On the outside of a parts washer's tank, at its end wall, a box must enclose the 230 V switch and wiring against splashes of alkaline degreaser. We build 3,000 a year, one box each. Positions in mm (back, up) run from the centre of the pump lead's gland in that wall.

- M4 x 12 weld studs, flanges 5.5 x 1, at (−84, −22) and (+38, +12).
- Foam gasket glued to the wall, centred (−23, −8): 108 x 68 outside, 96 x 56 inside, 3 thick, to be squeezed to 2.
- Within it: the gland's nut, 20 across, and a 12 long earth stud at (−8, −26).
- Facing front: rocker switch, cut-out 30.2 high x 22.2, 26 deep.
- Facing back: snap-in cord grip, 12 hole with 10.8 flats; M12 fuse holder, 11 across flats, 28 deep.
- The lid's skirt comes down to +30.

Cord pull: 120 N.

Live joints and alkaline splashes decide the material: PP V0, flame-retardant and resistant to the degreaser. It is injection moulded with 2.4 mm walls and 1° of draft.

The box is 100 mm long. Switch and fuse holder take 26 and 28 mm from opposite ends, which leaves about 45 mm between them for the wires. Two slides form the cut-outs; the flats keep grip and fuse holder from turning.

A flange reaches 18 mm past each end, so the studs stand outside the gasket and their holes do not open into the box. Bosses and ribs 2 mm high meet the steel and stop the gasket at the right squeeze. Recesses in the bosses clear the studs' weld flanges. A 120 N pull along the cord grip loads the two studs in shear, about 60 N each.

Water that still gets in leaves by a 3 mm weep hole underneath, drilled to save a third slide.

The part in CadQuery (millimetres):

```python
"""Switch box. The origin is the middle of its rim, at (-23, -8) from the gland and 2 mm off the wall; x runs to the back, y up and z outward."""

import cadquery as cq

WALL = 2.4
DRAFT = 1
BOX_L = 100
BOX_W = 60
BOX_H = 42
BOX_R = 8
EDGE_R = 4
FLANGE_L = 136
FLANGE_W = 70
FLANGE_T = 3
BOX_STUDS = [(-61, -14), (61, 20)]  # from the box's middle
STUD_HOLE = 5
STUD_RECESS = 7
STUD_BOSS = 12
GASKET_GAP = 2
BUSH_UP, FUSE_DOWN, FUSE_HOLE, FUSE_FLATS = 4, 13, 12.2, 11.2
WEEP_D, WEEP = 3, (0, -BOX_W / 2, 6)
ROCKER_CUT, BUSH_HOLE, BUSH_FLATS = (30.2, 22.2), 12, 10.8


def rounded(length, width, r):
    """A rectangle with rounded corners."""
    return cq.Sketch().rect(length, width).vertices().fillet(r).reset()


def tub(length, width, height, r, inset=0):
    """The drafted outside of a moulding with its rim on z = 0, or its inside if inset is the wall."""
    return (
        cq.Workplane("XY")
        .placeSketch(rounded(length - 2 * inset, width - 2 * inset, r - inset))
        .extrude(height - inset, taper=DRAFT)
        .faces(">Z")
        .edges()
        .fillet(EDGE_R - inset)
    )


BOX_SIZE = (BOX_L, BOX_W, BOX_H, BOX_R)


def flatted(d, flats):
    """A panel hole with two flats against turning."""
    return cq.Sketch().circle(d / 2).rect(2 * d, flats, mode="i")


drained = True

flange = (
    cq.Workplane("XY")
    .placeSketch(rounded(FLANGE_L, FLANGE_W, BOX_R))
    .extrude(FLANGE_T, taper=DRAFT)
)
box = (
    tub(*BOX_SIZE)
    .union(flange)
    .edges(
        cq.selectors.BoxSelector(
            (-BOX_L / 2 - 1, -BOX_W / 2 - 1, FLANGE_T - 0.1),
            (BOX_L / 2 + 1, BOX_W / 2 + 1, FLANGE_T + 0.1),
        )
    )
    .fillet(WALL / 2)
    .cut(tub(*BOX_SIZE, WALL))
)

# ribs and bosses bear on the tank's end and limit the gasket's squeeze
ribs = (
    cq.Workplane("XY")
    .pushPoints([(x, 0) for x, _ in BOX_STUDS])
    .rect(0.6 * WALL, FLANGE_W - BOX_R)
    .extrude(-GASKET_GAP)
)
bosses = cq.Workplane("XY").pushPoints(BOX_STUDS).circle(STUD_BOSS / 2).extrude(-GASKET_GAP)
box = box.union(ribs).union(bosses)

studs = cq.Workplane("XY", origin=(0, 0, -GASKET_GAP)).pushPoints(BOX_STUDS)
box = box.cut(studs.circle(STUD_HOLE / 2).extrude(BOX_H, combine=False))
box = box.cut(studs.circle(STUD_RECESS / 2).extrude(WALL / 2, combine=False))

if drained:
    box = box.cut(cq.Workplane("XZ", origin=WEEP).circle(WEEP_D / 2).extrude(-2 * WALL))

rocker = cq.Workplane("YZ", origin=(0, 0, BOX_H / 2)).rect(*ROCKER_CUT).extrude(-BOX_L)
bush = (
    cq.Workplane("YZ", origin=(0, BUSH_UP, BOX_H / 2))
    .placeSketch(flatted(BUSH_HOLE, BUSH_FLATS))
    .extrude(BOX_L)
)
fuse = (
    cq.Workplane("YZ", origin=(0, -FUSE_DOWN, BOX_H / 2))
    .placeSketch(flatted(FUSE_HOLE, FUSE_FLATS))
    .extrude(BOX_L)
)

result = box.cut(rocker).cut(bush).cut(fuse)
```
